Tiles are pushed against this stop while they are scored, and it also guides a sliding rule for repeat widths. It sits across the front of a tile cutter's bed. The datum is the rule's centreline on the bed's top face, at the bed's middle.

- The tile's edge rests 38 mm behind the datum, on pads 5 mm thick. The thinnest tile is 5 mm.
- The scoring wheel and its 10 mm shank must run up to 15 mm past that edge.
- A ridge 3 mm wide and 5 mm high passes underneath.
- Rule: 30 mm wide, 6 mm thick. Two M6 clamps at x = ±76 hold it down.
- The bed is 192 mm wide, of 1.2 mm sheet. It has a 12.1 mm hole at x = -76, a matching slot at x = +76, and 5.5 mm holes for screws from below at x = ±40.
- Push from the tile: 200 N.
- 4,000 a year.

A piece with a groove, dowels and a scale in one suits die casting, so I use A380, hollow below with walls of 2.5 mm under the groove and in the ribs, and up to 5 mm round the outside. The scale's ticks come out of the die.

It is 10 mm high, so it shows 5 mm above the pads, as much as the thinnest tile. A notch 20 mm wide and 20 mm deep lets wheel and shank run past the tile's edge. A tunnel 5.5 mm high clears the ridge.

The rule lies in a groove 30.3 mm wide and 2 mm deep. Cast dowels, 12 mm across and 3 mm long, locate the fence in the bed. They are 152 mm apart, so 0.1 mm of play turns it by only 0.04 degrees. The clamps' M6 threads run down through the same dowels, which gives them 11 mm of length. M5 threads at x = ±40 take the screws from below. Cheeks 12 mm deep cover the bed's flanks.

The part in CadQuery (millimetres):

```python
"""Fence. The groove's middle is the x axis; it stands on z = 0."""

from math import radians, tan
import cadquery as cq

CORE_DRAFT = 3
WALL = 2.5
RIDGE_W = 3
RIDGE_H = 5
FENCE_W, FENCE_Y, FENCE_H, GROOVE_Z, NOTCH_W, CHEEK_H = 202, (25.5, 97), 10, 8, 20, 12
RULE_Y = 59
RULE_W = 30
TICK_W = 0.35
TICK_DEPTH = 0.3
CLAMP_X = 76
FENCE_SCREW_X = 40
DOWEL_D = 12
DOWEL_H = 3


def slope(degrees):
    return tan(radians(degrees))


def both(points):
    """A half outline, followed by its mirror image on the way back."""
    return [*points, *((-x, y) for x, y in reversed(points) if x)]


def post(d, height, draft):
    """A round boss or core pin from z = 0, narrowing by draft."""
    direction = cq.Vector(0, 0, 1 if height > 0 else -1)
    return cq.Solid.makeCone(d / 2, d / 2 - abs(height) * slope(draft), abs(height), cq.Vector(0, 0, 0), direction)


def ticks(marks, y, z):
    """Engraved lines (x, length) that run in from the edge at y."""
    return cq.Compound.makeCompound(
        [
            cq.Solid.makeBox(TICK_W, abs(length) + 1, 1, cq.Vector(x - TICK_W / 2, y + min(length, -1), z - TICK_DEPTH))
            for x, length in marks
        ]
    )


def tick_length(k):
    return 5 if k % 10 == 0 else 3.5 if k % 5 == 0 else 2


def ridge_tunnel():
    return (
        cq.Workplane("XZ")
        .polyline(both([(RIDGE_W / 2 + 1, 0), (RIDGE_W / 2 + 0.5, RIDGE_H + 0.5)]))
        .close()
        .extrude(FENCE_Y[1] - FENCE_Y[0], both=True)
    )


machined = True

front, back, half = FENCE_Y[0] - RULE_Y, FENCE_Y[1] - RULE_Y, FENCE_W / 2
screws, clamps = [(-FENCE_SCREW_X, 0), (FENCE_SCREW_X, 0)], [(-CLAMP_X, 0), (CLAMP_X, 0)]

outline = both([(half, front), (half, back - 8), (half - 14, back), (NOTCH_W / 2, back), (NOTCH_W / 2, RULE_W / 2 + 3)])
plan = (
    cq.Sketch()
    .polygon([*outline, outline[0]])
    .vertices(
        cq.selectors.BoxSelector((NOTCH_W, 0, -1), (half + 1, back + 1, 1))
        + cq.selectors.BoxSelector((-half - 1, 0, -1), (-NOTCH_W, back + 1, 1))
    )
    .fillet(10)
)
fence = cq.Workplane("XY").placeSketch(plan).extrude(FENCE_H, taper=1).edges(">Z").edges("<Y").fillet(6)

groove = (
    cq.Workplane("YZ")
    .polyline(both([(RULE_W / 2 + 0.15, GROOVE_Z), (RULE_W / 2 + 0.25, FENCE_H)]))
    .close()
    .extrude(FENCE_W, both=True)
)
fence = fence.cut(groove)

# hollow underside
pockets = (
    cq.Sketch()
    .polygon(
        [
            (5, front + 4),
            (half - 5, front + 4),
            (half - 5, back - 10),
            (half - 16, back - 3),
            (13, back - 3),
            (13, RULE_W / 2),
            (5, RULE_W / 2),
            (5, front + 4),
        ]
    )
    .rect(FENCE_W, WALL, mode="s")
    .push([screws[1], clamps[1]])
    .circle(DOWEL_D / 2, mode="s")
    .rect(WALL, FENCE_W, mode="s")
    .reset()
)
hollow = cq.Workplane("XY").placeSketch(pockets).extrude(GROOVE_Z - WALL, taper=CORE_DRAFT + 1)
fence = fence.cut(hollow).cut(hollow.mirror("YZ")).cut(ridge_tunnel())

# cheeks beside the base
cheeks = (
    cq.Workplane("XY")
    .pushPoints([(s * (half - 2), front + 27.5) for s in (-1, 1)])
    .rect(4, 55 - 6)
    .extrude(-CHEEK_H, taper=CORE_DRAFT)
)
fence = fence.union(cheeks)

for x, y in clamps:
    fence = fence.union(cq.Workplane(obj=post(DOWEL_D, -DOWEL_H, CORE_DRAFT).moved(cq.Location((x, y, 0)))))

# cored leads for the tap drills
for places, z, d in ((screws, 0, 3.6), (clamps, -DOWEL_H, 4.4)):
    for x, y in places:
        fence = fence.cut(cq.Workplane(obj=post(d, GROOVE_Z - 2 - z, CORE_DRAFT).moved(cq.Location((x, y, z)))))

# index arrow
arrow = (
    cq.Workplane("XY", origin=(0, -RULE_W / 2, FENCE_H))
    .polyline(both([(1.2, -10), (1.2, -5), (2.6, -5), (0, -1)]))
    .close()
    .extrude(0.4)
)
fence = fence.union(arrow)

scale = ticks([(s * k, -tick_length(k)) for k in range(12, 83) for s in (-1, 1)], back, FENCE_H)
fence = fence.cut(cq.Workplane(obj=scale))

if machined:
    for places, d in ((screws, 5), (clamps, 6)):
        fence = fence.copyWorkplane(cq.Workplane("XY", origin=(0, 0, FENCE_H))).pushPoints(places).hole(d)

result = fence
```
